Outer body of a robotic mower: it sheds rain and carries the controls. Datum: lawn under the rear axle; y backward, z up, in mm.

- Front mounts: (±141, −142), foot z 143.1, M4 from below.
- Tail rests: x ±88, y 116–122, z 135, 24 wide. A 5 mm rubber loop hooks over each at z 150.
- Tyres: 210 across, x ±150–191, axle z 105.
- Electronics plug: up to z 216 at (74, −72).
- Keypad: 102 x 72, centre (0, 45.5, 197), leaning 25° tailward, plug behind.
- Top cover: screws from below at (±32, −211), (±49, −114), (±58, −47). Its stop unit, 72 x 53, and rain pins, 20 x 6, pass through at y −64 and −152.
- Lid hinges: x ±52, y −25.
- Side guards: screws at z 85, (±175, −156), (±160, −223), (±132, −287).
- Grille: screws at x ±38.7, z 106.
- Bumper: top at z 88.5 under the nose's edge; it slides 14 back.
- 150 N down on the stop unit.
- Sun, rain; 4,000 yearly.

Sun and rain point to ASA, which keeps its colour and toughness outdoors. Injection moulding forms the posts, wells and recesses with the skin; a thermoformed sheet could take the wells and recesses, but would need the posts added.

The wall is 3 mm. A crowned hood with a step along each side drains water outward and stiffens the top under the 150 N press. The wheel arches have an inside radius of 113 mm, which leaves 8 mm round the tyre, and 5 mm at the outer lip.

Two 12 mm posts reach down to the front mounts and take M4 inserts. At the tail, each 24 mm keeper ends in a 2 mm lip that holds the rubber loop. Six shallow wells, 4 mm deep, seat the top cover's bosses, so the screws pull on a flat floor.

The keypad lies in a sunk bay with two drain holes at its foot. Windows pass the stop unit, the rain pins, the lid's hinges and the keypad's plug. Side guards screw to bosses inside the side walls.

The part in CadQuery (millimetres):

```python
"""Shell."""

import math
import cadquery as cq

WALL = 3
DRAFT = 1.5
CORNER = WALL / 2
SIDES = (1, -1)
AXLE_Z = 105
SKIN_BASE = 70
SKIN = [
    ((-361, 70), (83, -344, 70), (102, -334, 70), (107, -332, 70), (114, -329)),
    ((-357, 105), (85, -339, 105), (106, -324, 100), (111, -321, 99), (119, -323)),
    ((-349, 138), (87, -331, 136), (110, -312, 123), (117, -309, 121), (126, -312)),
    ((-332, 162), (91, -314, 156), (115, -295, 137), (125, -293, 134), (136, -297)),
    ((-297, 178), (97, -282, 171), (123, -266, 144), (140, -266, 141), (151, -268)),
    ((-235, 195), (109, -226, 189), (133, -216, 150), (160, -216, 146), (171, -217)),
    ((-160, 212), (121, -157, 206), (144, -156, 153), (173, -156, 149), (184, -156)),
    ((-90, 224), (130, -90, 219), (153, -90, 157), (179, -90, 153), (188, -90)),
    ((-25, 229), (136, -25, 225), (156, -25, 165), (179, -25, 160), (185, -25)),
    ((28, 226), (138, 28, 222), (156, 22, 170), (177, 22, 165), (182, 22)),
    ((72, 204), (139, 72, 202), (156, 55, 160), (175, 55, 156), (180, 55)),
    ((101, 168), (139, 104, 166), (156, 80, 140), (173, 78, 137), (178, 76)),
    ((114, 125), (139, 119, 122), (156, 92, 110), (172, 90, 109), (177, 86)),
    ((117, 70), (139, 122, 70), (156, 96, 70), (171, 94, 70), (176, 90)),
]
CREASE_STEP, CREASE_LEDGE, CREASE_BLEND, SHOULDER_BLEND = 3, 2.5, 1.4, 3
NOSE_SPLAY = 3.5  # the crease opens where the nose is steep
GATE_PAD = (0, -19, 230)
ARCH_R, ARCH_X, ARCH_LIP_R = 116, 194.5, 110
SKIRT = [(-400, 89), (-322, 91), (-222, 98), (-121, 106), (-120, 81), (-90, 81), (-89, 135), (150, 135)]  # the shell's lower edge (y, z)
STOP_RUN = 375
RAIN_RUN = 286
SEAM_RUN = 430
COVER_SCREWS = [(32, 226), (49, 325), (58, 392)]
WELL_DEPTH, WELL_FLOOR = 4, 2.5
HINGE_AHEAD = 16
HINGE_UNDER = 5.5
HINGE_X = 52
KEYPAD_AT, KEYPAD_TILT, KEYPAD_BAY, KEYPAD_TAIL = (0, 41, 199), 25, (56, -1, 83.3), (30, -14)
KEYPAD_DRAIN = (40, 81.5)
KEEPER_X = 88
KEEPER_W = 24
KEEPER_TOP = 150
KEEPER_LIP = 2
CATCH_Y = 116
CATCH_T = 6
LOOP_BAR = 5
LOOP_BACK = -1.5
GRILLE_SCREW, GRILLE_SEAT = (38.7, -346, 106), 2.5
GUARD_SCREWS, GUARD_TAB_Z = [(175, -156), (160.3, -223), (131.6, -287)], 85
RIM_Z = 135
PIVOT_AT = (141, -142)
GASKET_T = 2
SQUEEZE = 0.4
FOAM_FITTED = 2.7
GASKET_FITTED, BAY_COVER_Z = GASKET_T - SQUEEZE, RIM_Z + FOAM_FITTED
PIVOT_SLEEVE = (8, 4.3, 7)
PILOT = 2.8
INSERT_M4 = 5

LEVEL = cq.Plane.named("XY")
FRONT = cq.Plane.named("XZ")  # its heights run toward the nose
LEFT = cq.Vector(1, 0, 0)


def slope(degrees):
    return math.tan(math.radians(degrees))


def polar(r, degrees):
    return r * math.cos(math.radians(degrees)), r * math.sin(math.radians(degrees))


def both(points):
    """Points of the left side and their mirror images."""
    return [(side * p[0], *p[1:]) for side in SIDES for p in points]


def rect(x0, x1, y0, y1):
    return [(x0, y0), (x1, y0), (x1, y1), (x0, y1)]


def about(points, at):
    return [(p[0] + at[0], p[1] + at[1]) for p in points]


def outline(points, height, r, inset, on):
    """A closed wire through counterclockwise points, at a height over the plane, drawn in by inset."""
    corners = [cq.Vector(p[0], p[1]) for p in points]
    radius = r and max(r - inset, 0.3)
    ends = []
    for k, corner in enumerate(corners):
        a, b = (corner - corners[k - 1]).normalized(), (corners[(k + 1) % len(corners)] - corner).normalized()
        corner = corner + cq.Vector(-a.y - b.y, a.x + b.x) * (inset / (1 + a.dot(b)))
        if radius:
            half = math.acos(a.dot(b)) / 2
            reach, sag = radius * math.tan(half), radius / math.cos(half) - radius
            ends.append((corner - a * reach, corner + (b - a).normalized() * sag, corner + b * reach))
        else:
            ends.append((corner,))
    path = cq.Workplane(on).workplane(offset=height).moveTo(ends[0][0].x, ends[0][0].y)
    for this, following in zip(ends, ends[1:] + ends[:1]):
        if radius:
            path = path.threePointArc(this[1], this[2])
        path = path.lineTo(following[0].x, following[0].y)
    return path.close().val()


def pad(points, root, tip, r=0, draft=DRAFT, inset=0, on=LEVEL):
    """An outline drawn from the height root to the height tip, narrowing by its draft."""
    narrowed = inset + abs(tip - root) * slope(draft)
    return cq.Solid.makeLoft([outline(points, root, r, inset, on), outline(points, tip, r, narrowed, on)], True)


def peg(d, root, tip, at=(0, 0), draft=1, on=LEVEL):
    """A boss, pin or hole of diameter d at the height root, narrowing to the height tip."""
    foot, way = on.toWorldCoords((at[0], at[1], root)), on.zDir * math.copysign(1, tip - root)
    length = abs(tip - root)
    if draft:
        return cq.Solid.makeCone(d / 2, d / 2 - length * slope(draft), length, foot, way)
    return cq.Solid.makeCylinder(d / 2, length, foot, way)


def rod(d, z0, z1, at=(0, 0), on=LEVEL):
    return peg(d, z0, z1, at, 0, on)


def pilot(mouth, floor, at=(0, 0)):
    """The cored hole for a tapping screw."""
    return peg(PILOT, mouth, floor, at, 0.6)


def solids(*shapes):
    """Several solids on one workplane, to be joined or cut together."""
    return cq.Workplane("XY").newObject(shapes)


def flipped(shape):
    return shape.mirror("YZ")


def pair(shape):
    return [shape, flipped(shape)]


STEPS = [math.dist(a[0], b[0]) for a, b in zip(SKIN, SKIN[1:])]
RUNS = [float(sum(STEPS[:k])) for k in range(len(SKIN))]


def rail(points):
    return cq.Edge.makeSpline([cq.Vector(p) for p in points], parameters=RUNS)


def along(edge, run):
    return edge.positionAt(run, mode="parameter")


def heading(edge, run):
    return (along(edge, min(run + 0.5, RUNS[-1])) - along(edge, max(run - 0.5, 0))).normalized()


HOOD_RAILS = rail([(0, *row[0]) for row in SKIN]), rail([row[1] for row in SKIN])


def on_hood(x, run):
    """A point over the hood, whose crown is a parabola from crease to crease, and the normal there."""
    def point(x, run):
        centre, crease = (along(edge, min(max(run, 0), RUNS[-1])) for edge in HOOD_RAILS)
        drop = (crease - centre) * (x / crease.x) ** 2
        return cq.Vector(x, centre.y + drop.y, centre.z + drop.z)
    normal = (point(x + 1, run) - point(x - 1, run)).cross(point(x, run + 0.5) - point(x, run - 0.5)).normalized()
    return point(x, run), normal


def hood_plane(run):
    point, normal = on_hood(0, run)
    return cq.Plane(point, LEFT, normal)


def through(edges):
    """A face through two or three rails."""
    if len(edges) == 2:
        return cq.Face.makeRuledSurface(*edges)
    return cq.Solid.makeLoft([cq.Wire.assembleEdges([edge]) for edge in edges]).Faces()[0]


def tent(rows, bands):
    """A solid on the base plane under rails through the rows' points. Each band names the two or three rails that a face runs through."""
    rows = [[cq.Vector(p.x, p.y, SKIN_BASE if k in (0, len(rows) - 1) or p is row[-1] else p.z) for p in row] for k, row in enumerate(rows)]
    rails = [rail(points) for points in zip(*rows)]
    faces = [through([flipped(rails[1]), rails[0], rails[1]])]
    for band in bands:
        faces += pair(through([rails[k] for k in band]))
    floor = [edge for face in faces for edge in face.Edges() if abs(edge.Center().z - SKIN_BASE) < 0.01]
    faces.append(cq.Face.makeFromWires(cq.Wire.combine(floor, 0.001)[0]))
    return cq.Solid.makeSolid(cq.Shell.makeShell(faces)).fix()


def blend(corner, before, after, reach):
    """Three points that round a corner off."""
    a, b = ((point - corner).normalized() * reach for point in (before, after))
    return corner + a, corner + (a + b) / 4, corner + b


def body(depth):
    """Hood, flanks, shoulders and side walls, so deep under the skin; the crease and the shoulder are blended."""
    rows, normals = [], []
    for run, (centre, crease, valley, shoulder, foot) in zip(RUNS, SKIN):
        up = on_hood(crease[0], run)[1]
        crease, valley = cq.Vector(crease), cq.Vector(valley)
        out = heading(HOOD_RAILS[1], run).cross(up)
        step = crease - up * CREASE_STEP + out * max(NOSE_SPLAY - run / 150, 1)
        ledge = step + out * CREASE_LEDGE - up * 0.5
        bulge = (ledge + valley) / 2 + (up + out) * 1.2
        rows.append([cq.Vector(0, *centre), crease, step, ledge, bulge, valley, cq.Vector(shoulder), cq.Vector(*foot, SKIN_BASE)])
    rails = [rail(points) for points in zip(*rows)]
    for run, row in zip(RUNS, rows):
        centre, crease, step, ledge, bulge, valley, shoulder, foot = row
        ways = [(LEFT, LEFT), (cq.Vector(-crease.x, 0, 0) + (crease - centre) * 2, step - crease), (step - crease, ledge - step),
                (ledge - step, bulge * 4 - ledge * 3 - valley), (valley - ledge,) * 2, (valley * 3 - bulge * 4 + ledge, shoulder - valley),
                (shoulder - valley, foot - shoulder), (foot - shoulder,) * 2]
        tangents = [heading(rails[min(k, 6)], run) for k in range(8)]
        normals.append([[way.cross(tangent).normalized() for way in sides] for sides, tangent in zip(ways, tangents)])
    rows = [[p - (a + b) * (depth / (1 + a.dot(b))) for p, (a, b) in zip(*both_rows)] for both_rows in zip(rows, normals)]
    blended = []
    for centre, crease, step, ledge, bulge, valley, shoulder, foot in rows:
        crown = crease + (centre - crease) * 4
        blended.append([centre, *blend(crease, cq.Vector(-crease.x, crown.y, crown.z), step, CREASE_BLEND), step, ledge, bulge, valley,
                        *blend(shoulder, valley, foot, SHOULDER_BLEND - depth / 2), foot])
    return tent(blended, [(1, 2, 3), (3, 4), (4, 5), (5, 6, 7), (7, 8), (8, 9, 10), (10, 11)])


def arch_line(r, x):
    """The arch's section at x: a half circle on legs that splay, leaning in by its draft."""
    lean, splay = cq.Plane(cq.Vector(x, 0, AXLE_Z), cq.Vector(0, 1, 0), cq.Vector(1, 0, slope(1))), 3
    knee = polar(r, splay)
    foot = (knee[0] + 45 * slope(splay), knee[1] - 45)
    return (
        cq.Workplane(lean)
        .moveTo(*knee)
        .threePointArc((0, r), (-knee[0], knee[1]))
        .lineTo(-foot[0], foot[1])
        .lineTo(*foot)
        .close()
        .val()
    )


def arch(depth):
    sections = [(ARCH_R - depth, 130 - depth), (ARCH_R - depth, ARCH_X - 2 - depth * 0.6), (ARCH_R - 2 - depth * 0.6, ARCH_X - depth)]
    return cq.Solid.makeLoft([arch_line(*s) for s in sections], True)


def arch_mouth(r):
    return cq.Solid.makeLoft([arch_line(r, ARCH_X - 8), arch_line(r, ARCH_X + 70)], True)


COVER = hood_plane(STOP_RUN)
HINGE = hood_plane(SEAM_RUN).toWorldCoords((0, -HINGE_AHEAD, -HINGE_UNDER))
PROBES = on_hood(0, RAIN_RUN)[0]
KEYPAD = cq.Plane(cq.Vector(*KEYPAD_AT), LEFT, cq.Vector(0, slope(KEYPAD_TILT), 1))
WELLS = [cq.Plane(on_hood(x, run)[0], LEFT, COVER.zDir) for x, run in both(COVER_SCREWS)]
PIVOT_TOP = BAY_COVER_Z - GASKET_FITTED
SHELL_FOOT = PIVOT_TOP + PIVOT_SLEEVE[2]


def keypad_bay(depth):
    half, y0, y1 = KEYPAD_BAY
    return (
        cq.Workplane(KEYPAD)
        .workplane(offset=-depth)
        .box(300, 300, 200, centered=(True, True, False))
        .intersect(pad(rect(-half, half, y0, y1), 165, 245, 8, -4, -depth))
        .faces(cq.selectors.DirectionMinMaxSelector(KEYPAD.zDir, False))
        .edges()
        .fillet(CORNER + depth)
        .val()
    )


def keeper(depth):
    return pair(pad(rect(KEEPER_X - KEEPER_W / 2, KEEPER_X + KEEPER_W / 2, 100, CATCH_Y + CATCH_T), 130, KEEPER_TOP - depth, 3.5, 1, depth))


def cover_wells(depth):
    return [pad(rect(-5, 5, -5, 5), -WELL_DEPTH - depth, 4, 0, -10, -depth, well) for well in WELLS]


def grille_holes():
    x, y, z = GRILLE_SCREW
    return [*pair(pad(rect(x - 3.7, x + 3.7, z - 3.7, 133), -y, 400, 0, -1, on=FRONT)), *(rod(3.8, -y - WALL - 1, 1 - y, at, FRONT) for at in both([(x, z)]))]


def keeper_pockets():
    return [pad(rect(x - 3.5, x + 3.5, KEEPER_TOP - 11, KEEPER_TOP - 3), -CATCH_Y - CATCH_T - 2, 1.8 - CATCH_Y - CATCH_T, 1, 2, on=FRONT) for x, in both([(KEEPER_X - 4.5,), (KEEPER_X + 4.5,)])]


under_skirt = cq.Workplane("YZ").polyline([*SKIRT, (SKIRT[-1][0], 0), (SKIRT[0][0], 0)]).close().extrude(260, both=True)

# what lies inside the shell, a wall deep under its skin
room = (
    cq.Workplane(obj=body(WALL))
    .union(solids(*pair(arch(WALL)), *pair(arch_mouth(ARCH_LIP_R)), *keeper(WALL)))
    .cut(solids(keypad_bay(WALL)))
)
# the hood is the largest curved face; the keypad's bay opens in the middle of it
room = (
    room.faces("not %PLANE")
    .sort(lambda face: face.Area())[-1]
    .edges(cq.selectors.BoxSelector((-72, -15, 150), (72, 98, 240)))
    .fillet(CORNER)
    .cut(solids(*cover_wells(WELL_FLOOR)))
)

gate_pad = pad(about(rect(-5, 5, -5, 5), GATE_PAD), GATE_PAD[2] - 2, GATE_PAD[2], draft=10)
shell = (
    cq.Workplane(obj=body(0))
    .union(solids(*pair(arch(0)), *keeper(0), gate_pad))
    .cut(solids(under_skirt.val(), keypad_bay(0), *cover_wells(0), *keeper_pockets()))
    .cut(room)
)

# a lip on each keeper, behind which the catch's loop lies
back = CATCH_Y + LOOP_BACK + LOOP_BAR + 0.1
shell = shell.union(solids(*pair(pad(rect(KEEPER_X - 8, KEEPER_X + 8, back, back + 2), KEEPER_TOP - 1, KEEPER_TOP + KEEPER_LIP, 0.9, 5))))

# posts for the front pivots, bosses for the side guards and pads for the grille's screws
x, y, z = GRILLE_SCREW
posts = []
for at in both([PIVOT_AT]):
    bore = [rod(INSERT_M4, SHELL_FOOT, SHELL_FOOT + 9, at), peg(INSERT_M4, SHELL_FOOT + 9, 186, at, 0.6)]
    posts.append(peg(12, SHELL_FOOT, 185, at, -0.6).cut(*bore))
posts += [peg(7.5, GUARD_TAB_Z, 150, at, -0.6).cut(pilot(GUARD_TAB_Z, 151, at)) for at in both(GUARD_SCREWS)]
posts += pair(pad(rect(x - 6.2, x + 6.2, -360, y + GRILLE_SEAT - 0.15), z - 6.5, 140, 0, -0.5))
mid_skin = body(WALL / 2)
shell = shell.union(solids(*(post.intersect(mid_skin) for post in posts)))
shell = shell.cut(solids(*(pilot(GUARD_TAB_Z, GUARD_TAB_Z + 12, at) for at in both(GUARD_SCREWS)), *grille_holes()))

# under the top cover and the lid: screw holes, and windows for the stop switch, the rain probes and the keypad's plug
floors = [well.toWorldCoords((0, 0, -WELL_DEPTH - WELL_FLOOR / 2)) for well in WELLS]
shell = shell.cut(solids(*(rod(4.2, at.z - 2, at.z + 2, at.toTuple()) for at in floors)))
shell = shell.cut(solids(
    pad(about(rect(-41, 41, -30, 30), COVER.origin.toTuple()), 205, 240, 12, -1),
    pad(about(rect(-15, 15, -8, 8), PROBES.toTuple()), 200, 230, 4, -1),
))
shell = shell.cut(solids(pad(about(rect(-13, 13, -6.5, 4), KEYPAD.toWorldCoords(KEYPAD_TAIL).toTuple()), 197, 212, 0, -1)))

# windows for the lid's hinges, and drains at the foot of the keypad's bay
window = [(-11, -8.5), (14.5, -8.5), (14.5, 16), (4, 16), (4, 32), (-4, 32), (-4, 16), (-11, 16)]
shell = shell.cut(solids(
    *pair(pad(about(window, (HINGE_X, HINGE.y)), 205, 235, 0, -1)),
    *(peg(4, 174, 184, at, -1) for at in both([KEYPAD_DRAIN])),
))

result = shell
```
